The skirt closes a robot's base from below and hides its running gear. Positions are from the base's upright axis and the floor.

- It meets the base cover at 72 high, on a dome of 229 mm radius with a fender at each side. In front, a tongue of the cover, 144 mm wide, hangs to 57.
- Six posts end at 26 high, on a radius of 168, at ±20.5°, ±75° and ±155° from the front. They take 4.2 mm screws from below.
- Beside each post a floor sensor looks down and outward through two places 20 mm apart, at radius 207.
- Wheels: 100 × 29 mm, at x ±168.5, 66 behind the axis, sinking 7 mm. Their drives have 60 mm flanges at x ±144, and behind these 42 mm motor housings that reach in to x ±115.
- Castors sweep 77 mm circles, 155 ahead and 165 behind.
- Infrared ports: six in front and six behind at 52 high, and six on the joint at each front corner.
- Keep at least 15 mm off the floor. 1,000 a year.

Shoes and mops will scuff this piece, so it is moulded in grey ABS, coloured right through and not painted. It is a pan with 3 mm walls, drawn in toward a flat underside 19 mm above the floor.

The screws' heads sink into wells 4.5 mm deep, so they can't catch on the floor. Eight ribs reach 6 mm up inside the cover and line up the two edges. In front, a notch takes the cover's tongue, and the front ports open into it.

Castor openings are 84 mm across. The wheel openings run inward past the tyres to x 112, because the drives' flanges hang to 20 mm, and to 13 when the wheels sink, so they dip into the pan's floor. The motor housings behind them sink to 22 mm, where they would touch that floor, and end at x 115. Each floor sensor gets two windows with a 2 mm rib between them. Nearly everything draws straight up and down; only the rear ports need a slide.

The model, in build123d:

```python
"""Skirt."""

import math
from functools import cache
from itertools import accumulate
from build123d import *

WHEEL_Y = 58
WHEEL_D = 100
BASE_Y = -8
WALL = 2.5
SEAM = 0.4
DRAFT = 0.75
RIB = 2
PIN_DRAFT = 0.6
FAR = 400  # reaches past any cover
BASE_PROFILE = [(229, 72), (208, 155), (167, 252)]  # radius, height: an arc
BASE_TOP = [(0, 222), (30, 222.5), (37, 223), (42, 225.5), (48, 231), (55, 238), (64, 245), (75, 251), (86, 253), (98, 249), (110, 242), (122, 240), (180, 240)]  # bearing, height
LEDGE_R, LEDGE_FALL = 155, 6  # those heights hold at this radius; in front the ledge falls outward by so many degrees
BASE_EDGE_R, SPLIT_Z, SKIRT_Z = 1.5, 72, 19
SKIRT_PROFILE = [(34, SKIRT_Z), (26, 19.6), (17, 23), (9, 29), (3.5, 38), (1.2, 50), (0, SPLIT_Z), (-0.4, 80)]  # in from the split line, height
BASE_WALL = 3
SKIRT_WELL, SKIRT_RIBS, SKIRT_RIB = (9.5, 4.5), (62, 90, 125, 160), (2.4, 220, 6)  # well: across, deep; the ribs' bearings; their root, inner radius, reach into the cover
FENDER_X, FENDER_CROWN, FENDER_LEAN = 227, 400, 8  # its crowned face at the split line
FENDER_FLANK = [(165, -20, 168, 254), (235, 60, 101, 95)]  # a facet between two ellipses: x, height of the middle, half depth, half height
FENDER_EDGE, FENDER_ROOT = 8, 24  # the radii of its edges
FLUTE_X, FLUTE_SPLAY, FLUTE_HALF, FLUTE_DEPTH, FLUTE_TOP = 105, 6, 25, 2.4, (165, 218)  # at the split line; splay in degrees; where it fades
PLATE_W = 129.5
PLATE_H = 99
PLATE_R = 11
PLATE_TAPER = 3
PLATE_LEAN, PLATE_AT = 6.5, (0, -222, 110.5)
NOSE_RIM, NOSE_SLOPE, NOSE_EDGE, NOSE_ROOT = 4.5, 14, 4, 13  # the cover swells to a rim round the plate: its width, its flank in degrees, the radii of both edges
NOSE_WALL = 3.5
WAIST_LOW = 212
PORT_D = 9.4
PORT_HOLE = 10
NARROW_PORTS = (-42.5, -23.5, -9, 9, 23.5, 42.5)
NARROW_Z = 52
WIDE_PORTS, WIDE_BEARING = (-57.5, -36, -10.5, 10.5, 36, 57.5), 37.3
FLOOR_BEARINGS = (20.5, -20.5, 75, -75, 155, -155)
FLOOR_R, FLOOR_WINDOW, FLOOR_CORNER = 207, (18, 22, 20), 0.8  # window: width, depth, pitch of the pair
LARGE_CLEAR = 4.6
WHEEL_FACE_X = 144
CASTOR_Y = (-163, 157)
CASTOR_D = 44
CASTOR_TRAIL = 14
POST_R = 168
FLOOR_SENSOR_Z = 40
FRONT_BAR_R = 212.5
REAR_BAR_R = 206
WIDE_BAR_R = 204


def leaning(at, x_dir, bearing, lean):
    """A plane that faces this bearing from the front, and leans back."""
    b, up = math.radians(bearing), math.radians(lean)
    return Plane(at, x_dir, (math.sin(b) * math.cos(up), -math.cos(b) * math.cos(up), math.sin(up)))


PLATE = leaning(PLATE_AT, (1, 0, 0), 0, PLATE_LEAN)
CUT, KEEP = Mode.SUBTRACT, Mode.INTERSECT


def curve(knots, rows):
    """A smooth curve that passes through the rows at their knots and never overshoots them."""
    rates = [[(v - u) / (t - s) for u, v in zip(a, b)] for a, b, s, t in zip(rows, rows[1:], knots, knots[1:])]
    slopes = [rates[0], *([2 * p * q / (p + q) if p * q > 0 else 0 for p, q in zip(a, b)] for a, b in zip(rates, rates[1:])), rates[-1]]

    def at(s):
        k = min(max(sum(s >= knot for knot in knots) - 1, 0), len(rates) - 1)
        h = knots[k + 1] - knots[k]
        t = (s - knots[k]) / h
        return [(1 + 2 * t) * (1 - t) ** 2 * a + t * (1 - t) ** 2 * h * p + t * t * (3 - 2 * t) * b + t * t * (t - 1) * h * q
                for a, b, p, q in zip(rows[k], rows[k + 1], slopes[k], slopes[k + 1])]
    return at


def table(pairs):
    """The second number of each pair as a smooth function of the first."""
    along = curve([a for a, _ in pairs], [[b] for _, b in pairs])
    return lambda a: along(a)[0]


def even(rows, count, spread=None):
    """So many rows along the given ones: at even steps, or as a table spreads them."""
    knots = [0, *accumulate(math.dist(a, b) for a, b in zip(rows, rows[1:]))]
    along = curve(knots, rows)
    return [along(knots[-1] * (table(spread)(k) if spread else k / (count - 1))) for k in range(count)]


def fade(value, start, end):
    """1 up to start, 0 from end on, and smooth between."""
    t = min(max((end - value) / (end - start), 0), 1)
    return t * t * (3 - 2 * t)


def round_about(count, spread=None):
    """Sine and cosine of so many bearings from the front, starting behind: at even steps, or as a table spreads them."""
    steps = [k + 0.5 - count / 2 for k in range(count)]
    turns = [math.copysign(math.radians(table(spread)(abs(k))), k) if spread else math.tau * k / count for k in steps]
    return [(math.sin(turn), math.cos(turn)) for turn in turns]


def inset(rings, wall):
    """The rings moved in by a wall, square to the skin and mitred at its creases; the two end rings stay level."""
    moved = []
    for k, ring in enumerate(rings):
        steps = [(rings[j], rings[j + 1]) for j in (k - 1, k) if 0 <= j < len(rings) - 1]
        moved.append([])
        for i, point in enumerate(ring):
            along = ring[(i + 1) % len(ring)] - ring[i - 1]
            normals = [along.cross(b[i] - a[i]).normalized() for a, b in steps]
            moved[-1].append(point - (normals[0] + normals[-1]) * (wall / (1 + normals[0].dot(normals[-1]))))
    for end in (moved[0], moved[-1]):
        level = sum(p.Z for p in end) / len(end)
        end[:] = [Vector(p.X, p.Y, level) for p in end]
    return moved


def loop(ring):
    """A smooth closed wire through a ring of points, in six spans."""
    count, span = len(ring), len(ring) // 6
    at = lambda i: ring[i % count]
    way = lambda i: ((at(i + 1) - at(i - 1)) * 8 - (at(i + 2) - at(i - 2))) / 12
    return Wire([Edge.make_spline([at(i + k) for k in range(span + 1)], [way(i), way(i + span)], parameters=list(range(span + 1)), scale=False)
                 for i in range(0, count, span)])


def skin(bands, wall=0.0):
    """A solid lofted through bands of rings, from the lowest up, with a crease between two bands; with a wall, the room inside."""
    rings = inset([bands[0][0], *(ring for band in bands for ring in band[1:])], wall)
    wires = [loop(ring) for ring in rings]
    ends = [0, *accumulate(len(band) - 1 for band in bands)]
    faces = [face for a, b in zip(ends, ends[1:]) for face in Shell.make_loft(wires[a:b + 1], ruled=b - a == 1).faces()]
    return Solid(Shell([Face(wires[0]), *faces, Face(wires[-1])])).fix()


base_arc = Edge.make_three_point_arc(*BASE_PROFILE)
base_top = table(BASE_TOP)


def base_radius(z, wall=0.0):
    r, level, _ = base_arc.arc_center
    return r + math.sqrt((base_arc.radius - wall) ** 2 - (z - level) ** 2)


def base_point(s, c, r, z):
    return Vector(r * s, -r * c, z)


def fluted(p):
    """A point of the dome, sunk into the flute beside the nose."""
    aside = abs(p.X) - FLUTE_X - (p.Z - SPLIT_Z) * math.tan(math.radians(FLUTE_SPLAY))
    return p - Vector(p.X, p.Y).normalized() * FLUTE_DEPTH * fade(abs(aside), 0, FLUTE_HALF) * fade(p.Z, *FLUTE_TOP) * (p.Y < 0)


DOME_ENDS = SPLIT_Z - 22, BASE_PROFILE[-1][1] + 8


@cache
def dome(wall=0.0):
    around = round_about(96, [(0, 0), (4, 16), (28, 52), (32, 66), (48, 180)])  # its points lie closest in the flutes
    return skin([[[fluted(base_point(s, c, base_radius(z, wall), z)) for s, c in around] for z in range(DOME_ENDS[0], DOME_ENDS[1] + 1, 15)]])


def under_ledge(wall=0.0):
    """All below the base's ledge."""
    def ring(r, z=None):
        fall = (r - LEDGE_R) * math.tan(math.radians(LEDGE_FALL))
        return [base_point(s, c, r, z or base_top(turn := math.degrees(math.acos(c))) - fall * fade(turn, 30, 80) - wall) for s, c in round_about(72)]
    return skin([[ring(280, SKIRT_Z), ring(280)], [ring(280), ring(100)], [ring(100), ring(40, BASE_TOP[-1][1] - wall)]])


def crowned(out):
    """All within the left fender's crowned face, moved out."""
    lean = math.radians(FENDER_LEAN)
    axis = Plane((FENDER_X - FENDER_CROWN / math.cos(lean), 0, SPLIT_Z), (0, 1, 0), (-math.sin(lean), 0, math.cos(lean)))
    return rods(2 * (FENDER_CROWN + out), axis, [(0, 0)], -FAR, FAR)[0]


def fender(wall=0.0):
    rings = [[Vector(x - wall * math.sqrt(2), depth * s, z + height * c) for s, c in round_about(36)] for x, z, depth, height in FENDER_FLANK]
    return Solid.make_loft([Wire([Edge.make_spline(ring, periodic=True, parameters=list(range(len(ring) + 1)))]) for ring in rings], ruled=True)


def plate_outline(out=0.0, low=0.0):
    """The front plate's outline, moved out; with low, it runs on downward."""
    taper = math.radians(PLATE_TAPER)
    edge = [(PLATE_W / 2 + out / math.cos(taper) - y * math.tan(taper), y) for y in (-PLATE_H / 2 - out - low, PLATE_H / 2 + out)]
    with BuildSketch(mode=Mode.PRIVATE) as outline:
        Polygon(*edge, *((-x, y) for x, y in edge[::-1]), align=None)
        fillet(outline.vertices(), PLATE_R + out)
    return outline.face()


def nose(wall=0.0):
    slope = math.radians(NOSE_SLOPE)
    return Solid.make_loft([PLATE.offset(out) * plate_outline(NOSE_RIM - wall / math.cos(slope) - out * math.tan(slope), 40).outer_wire() for out in (12, -45)], ruled=True)


def above_foot(edges):
    return [edge for edge in edges if edge.center().Z > DOME_ENDS[0] + 0.1]


def swollen(body, swellings, root):
    """A body of the base with swellings that blend into it."""
    swellings = [swelling & block((-FAR, FAR), (-FAR, FAR), DOME_ENDS) for swelling in swellings]
    with BuildPart() as part:
        add([body, *swellings])
        fillet(above_foot(new_edges(body, *swellings, combined=part.part)), root)
    return part.part


@cache
def hull(wall=0.0):
    """The dome with its fenders."""
    side, crown = fender(wall), crowned(-wall)
    with BuildPart() as part:
        add(swollen(dome(wall), [side, side.mirror(Plane.YZ)], FENDER_ROOT + wall))
        add(crown, mode=KEEP)
        add(crown.mirror(Plane.YZ), mode=KEEP)
        fillet(above_foot(part.faces().filter_by(GeomType.CYLINDER).edges()), FENDER_EDGE - wall)
    return part.part


@cache
def base(wall=0.0):
    """The base above the skirt, about its own axis."""
    face = PLATE.offset(-NOSE_WALL * wall / BASE_WALL)
    with BuildPart() as part:
        add(swollen(hull(wall), [nose(wall)], NOSE_ROOT + wall))
        split(bisect_by=face, keep=Keep.BOTTOM)
        fillet(above_foot(part.faces().filter_by(face).edges()), NOSE_EDGE - wall * 0.8)
        add(under_ledge(wall), mode=KEEP)
        on_dome = part.edges().filter_by(lambda e: abs(math.hypot((p := e @ 0.5).X, p.Y) - base_radius(p.Z, wall)) < 1)
        fillet(on_dome.filter_by(lambda e: (e @ 0.5).Z > WAIST_LOW + 2 and abs((e % 0.5).Z) < 0.7), BASE_EDGE_R)
    return part.part


@cache
def split_line():
    """Points and tangents along each edge of the outline where cover and skirt meet, anticlockwise."""
    edges = (hull(0.0) & Face.make_rect(2 * FAR, 2 * FAR, Plane.XY.offset(SPLIT_Z))).edges().sort_by(lambda e: math.atan2(e.center().Y, e.center().X))
    runs = [[(edge @ (k / count), edge % (k / count)) for k in range(count + 1)] for edge in edges for count in [2 + round(edge.length / 10)]]
    return [run if run[0][0].cross(run[0][1]).Z > 0 else [(p, -t) for p, t in run[::-1]] for run in runs]


@cache
def skirt(wall=0.0):
    """The base below the split line, about its own axis: that line, drawn in toward the floor."""
    rows, wires = even(SKIRT_PROFILE, 14), []
    for k, (inward, z) in enumerate(rows):
        way = (Vector(*rows[min(k + 1, len(rows) - 1)]) - Vector(*rows[k - 1])).normalized() if k else Vector(-1, 0)
        shrunk, level = 1 - inward / base_radius(SPLIT_Z), z - wall * way.X
        inside = lambda p, t: Vector(p.X * shrunk, p.Y * shrunk, level) + Vector(-t.Y, t.X) * wall * way.Y
        wires.append(Wire([Edge.make_spline([inside(*point) for point in (*edge[:-1], after[0])], [edge[0][1], edge[-1][1]])
                           for edge, after in zip(split_line(), [*split_line()[1:], split_line()[0]])]))
    return Solid.make_loft(wires)


def both_sides(points):
    """Points of the left side, and their twins on the right."""
    return [(side * x, *rest) for x, *rest in points for side in (1, -1)]


def at_bearing(bearing, r, across=0):
    """A place about the base's axis, at this bearing from the front."""
    turn = math.radians(bearing)
    return r * math.sin(turn) + across * math.cos(turn), -r * math.cos(turn) + across * math.sin(turn)


def rods(d, plane, points, start, end):
    """Round bosses or holes square to a plane, between two distances from it."""
    return [Solid.make_cylinder(d / 2, abs(end - start), Plane(plane.from_local_coords((*p, min(start, end))), plane.x_dir, plane.z_dir)) for p in points]


def cones(d, plane, points, narrow, wide, draft=DRAFT):
    """The same with draft: d across at the first distance, and wider at the second."""
    length, way = abs(wide - narrow), plane.z_dir * math.copysign(1, wide - narrow)
    return [Solid.make_cone(d / 2, d / 2 + length * math.tan(math.radians(draft)), length, Plane(plane.from_local_coords((*p, narrow)), plane.x_dir, way)) for p in points]


def cones_y(d, points, narrow, wide):
    return cones(d, Plane.XZ, points, -narrow, -wide)


def drafted(plane, centre, size, height, corner=0.0, draft=DRAFT):
    """A rib or block that stands on a plane, and narrows away from it."""
    with BuildPart() as part:
        with BuildSketch(plane) as outline:
            with Locations(centre):
                Rectangle(*size)
            if corner:
                fillet(outline.vertices(), corner)
        extrude(amount=height, taper=draft)
    return part.solid()


def along_y(d, points, start, end):
    """Bosses or holes along y, at (x, z)."""
    return rods(d, Plane.XZ, points, -start, -end)


def block(x, y, z):
    """A box between two values on each axis."""
    return Solid.make_box(abs(x[1] - x[0]), abs(y[1] - y[0]), abs(z[1] - z[0]), Plane((min(x), min(y), min(z))))


def wide_ports():
    """The sensor ports on the split line."""
    return [port.rotate(Axis.Z, side * WIDE_BEARING) for side in (1, -1) for port in along_y(PORT_HOLE, [(x, SPLIT_Z) for x in WIDE_PORTS], -WIDE_BAR_R, -250)]


def nose_share(out=0.0):
    """The room of the front plate's rim, along y, with its edge moved out."""
    return Solid.extrude(Pos(0, 30, 0) * (PLATE * plate_outline(NOSE_RIM + out)), (0, -FAR / 2, 0))


def tongue_share(out=0.0):
    """Below the split line that rim is a tongue of the cover, which lies in a notch of the skirt."""
    return nose_share(out) & PLATE * block((-FAR, FAR), (-FAR, FAR), (-NOSE_WALL - 0.1 - out / 2, FAR))


SKIRT_SCREWS, SKIRT_SEAT = [at_bearing(bearing, POST_R) for bearing in FLOOR_BEARINGS], SKIRT_Z + SKIRT_WELL[1]
SKIRT_PORTS = [(x, NARROW_Z) for x in NARROW_PORTS]


def skirt_wells(wall=0.0):
    """The wells that hide the heads of the skirt's screws; with a wall, their outside"""
    return cones(SKIRT_WELL[0] + 2 * wall, Plane.XY, SKIRT_SCREWS, SKIRT_SEAT + wall, SKIRT_Z - 1, 5)


def skirt_openings():
    """For wheels and castors, and a pair of windows for each floor sensor; all narrow downward."""
    (width, depth, pitch), top = FLOOR_WINDOW, Plane((0, 0, FLOOR_SENSOR_Z), (-1, 0, 0), (0, 0, -1))
    wheels = [drafted(top, at, (76, WHEEL_D + 3), FLOOR_SENSOR_Z, 8) for at in both_sides([(WHEEL_FACE_X + 6, WHEEL_Y - BASE_Y)])]
    castors = cones(2 * CASTOR_TRAIL + CASTOR_D + 12, Plane.XY, [(0, y - BASE_Y) for y in CASTOR_Y], SKIRT_Z - 1, FLOOR_SENSOR_Z)
    windows = [drafted(top, at, (width, depth), FLOOR_SENSOR_Z, FLOOR_CORNER) for at in both_sides([(pitch / 2, -FLOOR_R)])]
    return wheels + castors + [window.rotate(Axis.Z, bearing) for bearing in FLOOR_BEARINGS for window in windows]


(width, depth, pitch), (root, rib_r, reach), rim = FLOOR_WINDOW, SKIRT_RIB, SPLIT_Z - SEAM / 2
frame = drafted(Plane.XY.offset(SKIRT_Z), (0, -FLOOR_R - depth / 2 - 1), (pitch + width + 2 * RIB, 2 * depth), 12)  # the windows' cheeks, and the rib between them
ribs = [drafted(Plane.XY.offset(SKIRT_Z), (0, -rib_r - 10), (root, 20), SPLIT_Z + reach - SKIRT_Z, draft=PIN_DRAFT).rotate(Axis.Z, side * bearing) for bearing in SKIRT_RIBS for side in (1, -1)]
with BuildPart() as part:
    add([skirt(), nose_share(-SEAM)])
    add(skirt(BASE_WALL).cut(*(frame.rotate(Axis.Z, bearing) for bearing in FLOOR_BEARINGS), *skirt_wells(WALL), *ribs), mode=CUT)
    add(block((-FAR, FAR), (-FAR, FAR), (0, rim)), mode=KEEP)
    add([rib & block((-FAR, FAR), (-FAR, FAR), (rim, FAR)) & Pos(0, 0, -2) * base(BASE_WALL) for rib in ribs])  # they line the skirt up with the cover
    add([tongue_share(SEAM), nose_share(-BASE_WALL)], mode=CUT)
    add([*skirt_openings(), *wide_ports(), *skirt_wells(), *rods(LARGE_CLEAR, Plane.XY, SKIRT_SCREWS, 0, NARROW_Z)], mode=CUT)
    with BuildSketch(Plane.XZ.offset(FRONT_BAR_R)):  # the front ports open into the notch
        with Locations(SKIRT_PORTS):
            Circle(PORT_HOLE / 2)
            Rectangle(PORT_HOLE, PORT_HOLE, align=(Align.CENTER, Align.MIN))
    extrude(amount=30, mode=CUT)
    add(cones_y(PORT_D - 1, SKIRT_PORTS, REAR_BAR_R, 250), mode=CUT)

result = part.part
```
